Ground coffee, about 37 g or 100 ml, sits in this part while hot water is forced up through it from the boiler of a stovetop pot. It hangs in the boiler's mouth, which is 63 mm across with a step 65.4 mm across and 0.45 mm deep, and a soft ring presses on it from above. Taking that step's floor as datum, it must hold a perforated disc, 61.1 mm across and 0.5 mm thick, with its top 33.8 mm down, and below the disc lead the water in from a 12 mm tube that ends 48 mm down. Boiler pressure outside it reaches 3.5 bar if the coffee blocks, the user lifts it out to empty it, and 50,000 are made a year.

A thin drawn cup suits a part that is lifted out and rinsed daily. I use stainless steel 304, 0.4 mm thick; hoop stress at 3.5 bar is 0.35 x 31 / 0.4 = 27 MPa. The pressure is outside, so this is compression and buckling decides. Held round by the rim and the disc, 33.8 mm apart, the wall buckles at about 0.92 x 193,000 x (0.4 / 31)^2.5 / (33.8 / 31) = 3.1 MPa, or 31 bar, nearly nine times the load.

The cup is 62 mm across, 0.5 mm a side clear of the mouth. Its rim reaches 65 mm and lies in the step, with its top 0.05 mm below the lip. The radius under the rim is 0.5 mm, so the flat part lands on the step. Above the disc the cup holds π x 30.6² x 33.8 = 99 ml.

Below the disc a cone spreads the water from a 5 mm long collar of 12 mm bore, which takes the tube. The collar is drawn with the cup, and its closed end is trimmed off.

The disc drops in from above, onto the start of the cone's rounding. Only then is a bead rolled 0.85 mm inward over it, so the draw itself has no undercut.

CAD program (FreeCAD, mm):

```python
"""Funnel cup."""

from math import cos, tan
import FreeCAD as App
import Part
from FreeCAD import Vector

SEAM = 0.05  # play a side where one piece is set in another before it is welded or rolled in
MOUTH_R = 31.5
FUNNEL_RIM_R, CUP_R, CUP_T, BED_DEPTH, FUNNEL_DEPTH = 32.5, 31, 0.4, 33.5, 46
BEAD_DEPTH, BEAD_W, SIEVE_BAND = 1, 3, 2  # the sieve sits in a plain band under the bead
TUBE_R = 6
COLLAR_H = 5
FUNNEL = [(TUBE_R + CUP_T, -FUNNEL_DEPTH - COLLAR_H), (TUBE_R + CUP_T, -FUNNEL_DEPTH, 2), (CUP_R, -BED_DEPTH - SIEVE_BAND, 2), (CUP_R, 0, MOUTH_R - CUP_R), (FUNNEL_RIM_R, 0)]
FUNNEL_BEAD = [(CUP_R - SEAM, -BED_DEPTH - SIEVE_BAND, 2), (CUP_R - SEAM, -BED_DEPTH, 1), (CUP_R - BEAD_DEPTH, BEAD_W / 2 - BED_DEPTH, 0.8), (CUP_R, BEAD_W - BED_DEPTH, 1)]


def sheet(path, t):
    """Section of bent sheet: one face runs along the path, the other t to its left."""
    edges = []
    # out along the path, then back along the other face
    for run, depth in ((path, 0), (path[::-1], -t)):
        points = [Vector(p[0], 0, p[1]) for p in run]
        ways = [(b - a).normalize() for a, b in zip(points, points[1:])]
        left = [Vector(-way.z, 0, way.x) * depth for way in ways]
        first = points[0] + left[0]
        if edges:
            edges.append(Part.LineSegment(here, first).toShape())
        else:
            start = first
        here = first
        for i, (_, _, radius) in enumerate(run[1:-1], 1):
            half = ways[i - 1].getAngle(ways[i]) / 2
            setback = radius * tan(half)
            bend = points[i] - ways[i - 1] * setback + left[i - 1]
            edges.append(Part.LineSegment(here, bend).toShape())
            # middle of the bend, on the bisector of the corner
            inward = (ways[i] - ways[i - 1]).normalize()
            along = (ways[i - 1] + ways[i]).normalize()
            middle = points[i] + inward * (radius / cos(half) - radius) + Vector(-along.z, 0, along.x) * depth
            here = points[i] + ways[i] * setback + left[i]
            edges.append(Part.Arc(bend, middle, here).toShape())
        end = points[-1] + left[-1]
        edges.append(Part.LineSegment(here, end).toShape())
        here = end
    edges.append(Part.LineSegment(here, start).toShape())
    return Part.Face(Part.Wire(edges))


path = FUNNEL[:2] + FUNNEL_BEAD + FUNNEL[3:]
t = CUP_T

result = sheet(path, t).revolve(Vector(0, 0, 0), Vector(0, 0, 1), 360)
Part.show(result)
```
